- Rotating shell of a rover's hub motor: it carries the tyre and is driven by the ring gear inside it.
- Datum: middle of the tyre, z outward along the axle.
- Tyre: for a rim of 106 mm, 46 mm wide, with beads 6 mm wide.
- Ring gear: 93 mm outside, from z = 9 to 15; 6 N m at peak.
- Outer bearing: 10 x 22 x 6 mm, from z = 22.5, on the end of the fixed axle.
- Motor rotor: 92 mm across, spins separately between z = -3 and 7.
- Inner end: a cap with a 93.94 mm spigot closes it at z = -23, held by six M3 screws on a 100 mm circle.
- Nothing may stand beyond z = 40, because of the plant rows.
- Knocks: 155 N radially and 93 N sideways at the tread.
- Soil, dust and dew outside; gears and magnets inside. Eight a year.

Rim, outer cover and gear housing share one axis, so I turn them as one piece of 6061. That leaves only the inner end to seal. The outside is painted.

The 94 mm bore clears the rotor by 1 mm all round. Deeper in, a 93.05 mm seat with a shoulder takes the ring gear, which is bonded in. The bond carries 6 / 0.0465 = 129 N over 1750 mm², under 0.1 MPa. The outer bearing sits in a blind seat under a dome, which ends at z = 30.5, so there is no joint on the side toward the plants.

The tyre touches only at its beads, so between them the rim is waisted to 97 mm, which leaves a 1.5 mm wall over the bore. At the inner end it stays at the full 106 mm, where the six M3 threads need the metal. A 112 mm flange stops the tyre on the outside.

The part in OpenSCAD (millimetres):

```openscad
// Wheel drum. The origin is on the steering axis, 2 mm inboard of the middle of the tyre, so every z here is 2 more than in the brief.

$fn = 96;
eps = 0.01;

TYRE_X = 2;
PITCH = 0.5;  // M3
CORE = 2.5;
LEAD = 0.5;  // lead-in of bores and shaft ends
FIT = 0.02;  // seats of bearings over 25 mm across are so much under size, those of smaller ones half as much
RIM_D = 106;
RIM_FLANGE_D = 112;
RIM_FLANGE_T = 1.2;
RIM_WAIST_D = 97;
RIM_W = 46;
DRUM_BORE = 94;
RIM_IN = TYRE_X - RIM_W / 2;
RIM_OUT = TYRE_X + RIM_W / 2;
DISC_D = 88;
DISC_STEP = 0.5;
DOME_OUT = 32.5;
OUTER_BEARING_AT = 24.5;
DISC_OUT = RIM_OUT + RIM_FLANGE_T + DISC_STEP;
CAP_PCD = 100;
CAP_SCREWS = 6;
GLUE_GAP = 0.05;  // on the diameter of each bonded seat
GEARS_AT = 11;
GEARS_W = 6;
RING_D = 93;

OUTER_SEAT_D = 22 - FIT / 2;  // bearing 6900, 10 x 22 x 6
OUTER_SEAT_W = 6;
DRUM_RELIEF = 19;  // the relief clears the bearing's inner ring
RING_SEAT_R = (RING_D + GLUE_GAP) / 2;

DRUM_OUTSIDE = [
    [RIM_D / 2, RIM_IN, LEAD],
    [RIM_D / 2, RIM_IN + 8],
    [RIM_WAIST_D / 2, RIM_IN + 14],
    [RIM_WAIST_D / 2, RIM_OUT - 8],
    [RIM_D / 2, RIM_OUT - 6],
    [RIM_D / 2, RIM_OUT],
    [RIM_FLANGE_D / 2, RIM_OUT, 0.3],
    [RIM_FLANGE_D / 2, RIM_OUT + RIM_FLANGE_T, 0.3],
    [DISC_D / 2 + DISC_STEP, RIM_OUT + RIM_FLANGE_T],
    [DISC_D / 2, DISC_OUT],
    [22, DISC_OUT],
    [13, DOME_OUT]
];
DRUM_INSIDE = [
    [DRUM_RELIEF / 2, OUTER_BEARING_AT + OUTER_SEAT_W + 0.5],
    [DRUM_RELIEF / 2, OUTER_BEARING_AT + OUTER_SEAT_W],
    [OUTER_SEAT_D / 2, OUTER_BEARING_AT + OUTER_SEAT_W],
    [OUTER_SEAT_D / 2, OUTER_BEARING_AT, LEAD],
    [RING_SEAT_R - 0.5, OUTER_BEARING_AT],
    [RING_SEAT_R - 0.5, GEARS_AT + GEARS_W],
    [RING_SEAT_R, GEARS_AT + GEARS_W],
    [RING_SEAT_R, GEARS_AT],
    [DRUM_BORE / 2, GEARS_AT - 1],
    [DRUM_BORE / 2, RIM_IN, LEAD]
];
DRUM_THREAD = 7;

function xy(corner) = [corner[0], corner[1]];
function toward(a, b, distance) = a + distance * (b - a) / norm(b - a);

// The points of an outline whose corners are [a, b] or [a, b, chamfer].
function broken(corners) =
    let (n = len(corners))
    [for (i = [0 : n - 1])
        let (corner = corners[i], here = xy(corner))
        each (len(corner) > 2
            ? [for (j = [i + n - 1, i + 1]) toward(here, xy(corners[j % n]), corner[2])]
            : [here])];

// A blind hole up from its place: d for a length, then the pilot drill's size to its depth and point.
module drilled(d, length, pilot, depth) {
    point = pilot / 2 / tan(59);
    rotate_extrude()
        polygon([
            [0, -eps], [d / 2, -eps], [d / 2, length], [pilot / 2, length],
            [pilot / 2, depth], [0, depth + point]
        ]);
}

module tapped(size, length) {
    drilled(size, length, CORE, length + 3 * PITCH);
}

module drum() {
    difference() {
        rotate_extrude($fn = 360)
            polygon(broken(concat(
                DRUM_OUTSIDE,
                [[0, DOME_OUT], [0, DRUM_INSIDE[0][1]]],
                DRUM_INSIDE
            )));
        for (k = [0 : CAP_SCREWS - 1])
            rotate([0, 0, 360 * k / CAP_SCREWS])
                translate([CAP_PCD / 2, 0, RIM_IN])
                    tapped(3, DRUM_THREAD);
    }
}

drum();
```
